- Closes the gearbox in a toy robot's foot, and carries one of the two driven wheels.
- Datum: the wheel axle, and the rim of the gear tub as height 0; outward is plus.
- Tub: its rim wraps circles of radius 11.9 at (0, 0), 3.6 at (2.5, 14) and 11.8 at (−31.7, 10.7). Screws of 2.3 mm go in at (2.5, 14) and (−37.5, 13).
- Two loose-ended 2 mm gear pins reach +1.5, at (−9.8, 6.9) and (−21.1, 6.9). They must not work outward.
- The gear on the second pin ends at −5.2 and must stay down. The other gears end at −0.2 or lower.
- Wheel: a 5.5 mm acetal hub from +1.7 to +6.3, where its flange begins. The hexagon axle is 2.5 mm across flats.
- 20 N on the wheel, 148 rpm, greased, floor dust.
- 120,000 a year.

The wheel's load decides the main feature: a tube on the outside, ending at +6.1, in which the wheel's hub runs. Its bore is 5.7 mm at the mouth and narrows slightly with draft. On 5.5 × 4.4 mm of hub, 20 N is only 0.8 MPa, so greased acetal does and no bought bearing is needed. At the tube's foot a 3.4 mm hole passes just the axle, which leaves dust little way in.

The rest is a 1.5 mm plate with the tub's outline. Two blind bosses locate the pins, and 1 mm of plastic over each end keeps them in. From the second pin's place a longer boss reaches down to −5.0, 0.2 mm over the short gear, so that gear can't climb out of mesh.

The mould parts at the plate's inner face, and every boss and bore lies along its opening, so there are no slides.

The part in CadQuery (millimetres):

```python
"""Foot gear cover. Z = 0 is the tub's inner floor; the rim, the brief's height 0, lies at Z = 12.2."""

import math
import cadquery as cq

DRAFT = 1
CORE_DRAFT = 0.7
SCREW_HOLE = 2.6
BOSS = 4.6
PIN = 2
WHEEL_Z = (18.5, 25)
WHEEL_HUB = 5.5
SHORT_PIN = 16
MODULE = 0.5
PINION_TEETH, WHEEL_TEETH, LAST_PINION, AXLE_TEETH = 9, 36, 10, 38
GEAR_LEVELS = (0.8, 4.2, 7.2)
FIRST_GEAR_HIGH = 6.2
CASE_WALL = 1.5


def tan(degrees):
    return math.tan(math.radians(degrees))


def polar(r, degrees, at=(0, 0)):
    return at[0] + r * math.cos(math.radians(degrees)), at[1] + r * math.sin(math.radians(degrees))


def belt(circles, z):
    """The outline that wraps circles (x, y, r) listed anticlockwise."""
    outs = []
    for (ax, ay, ar), (bx, by, br) in zip(circles, circles[1:] + circles[:1]):
        out = math.atan2(by - ay, bx - ax) - math.acos((ar - br) / math.hypot(bx - ax, by - ay))
        outs.append(math.degrees(out))
    x, y, r = circles[0]
    wire = cq.Workplane("XY", origin=(0, 0, z)).moveTo(*polar(r, outs[-1], (x, y)))
    for k, (x, y, r) in enumerate(circles):
        start, turn = outs[k - 1], (outs[k] - outs[k - 1]) % 360
        if k:
            wire = wire.lineTo(*polar(r, start, (x, y)))
        wire = wire.threePointArc(polar(r, start + turn / 2, (x, y)), polar(r, start + turn, (x, y)))
    return wire.close()


def post(d, z0, z1, at=(0, 0), draft=0.0):
    """A round of diameter d at z0, narrowing toward z1 by the draft."""
    high = abs(z1 - z0)
    foot, way = cq.Vector(at[0], at[1], z0), cq.Vector(0, 0, z1 - z0)
    if draft:
        return cq.Workplane(obj=cq.Solid.makeCone(d / 2, d / 2 - high * tan(draft), high, foot, way))
    return cq.Workplane(obj=cq.Solid.makeCylinder(d / 2, high, foot, way))


def apart(a, b):
    return MODULE * (a + b) / 2


STAGE = apart(PINION_TEETH, WHEEL_TEETH)
FOOT_PINS = [pin := polar(apart(LAST_PINION, AXLE_TEETH), 145), polar(STAGE, 180, pin)]
MOTOR = polar(STAGE, 160, FOOT_PINS[1])
SCREWS = [(2.5, 14), (-37.5, 13)]
CIRCLES = [(0, 0, 11.9), (*SCREWS[0], 3.6), (*MOTOR, 11.8)]
PIN_FLOOR = -2.3

deep, bush = 12.2, WHEEL_Z[0] - 0.2
tip = PIN_FLOOR + SHORT_PIN + 0.2
gear_top = GEAR_LEVELS[0] + FIRST_GEAR_HIGH

# A plate on the tub's two pins, with a boss that keeps the short gear down on its pin.
cover = belt(CIRCLES, deep).extrude(CASE_WALL)
for at in FOOT_PINS:
    cover = cover.union(post(BOSS, deep, tip + 1, at))
cover = cover.union(post(BOSS, gear_top + 0.2, deep + 0.5, FOOT_PINS[1], -DRAFT))
for at in FOOT_PINS:
    cover = cover.cut(post(PIN + 0.03, 0, tip, at))
for at in SCREWS:
    cover = cover.cut(post(SCREW_HOLE, deep - 1, deep + 3, at))

cover = (
    cover.union(post(WHEEL_HUB + 2.8, bush, deep + 0.5, draft=-DRAFT))
    .cut(post(WHEEL_HUB + 0.2, bush, deep + CASE_WALL, draft=CORE_DRAFT))
    .cut(post(3.4, deep - 1, deep + 2))
    .cut(post(10, deep - 1, deep + 0.4))
)

result = cover
```
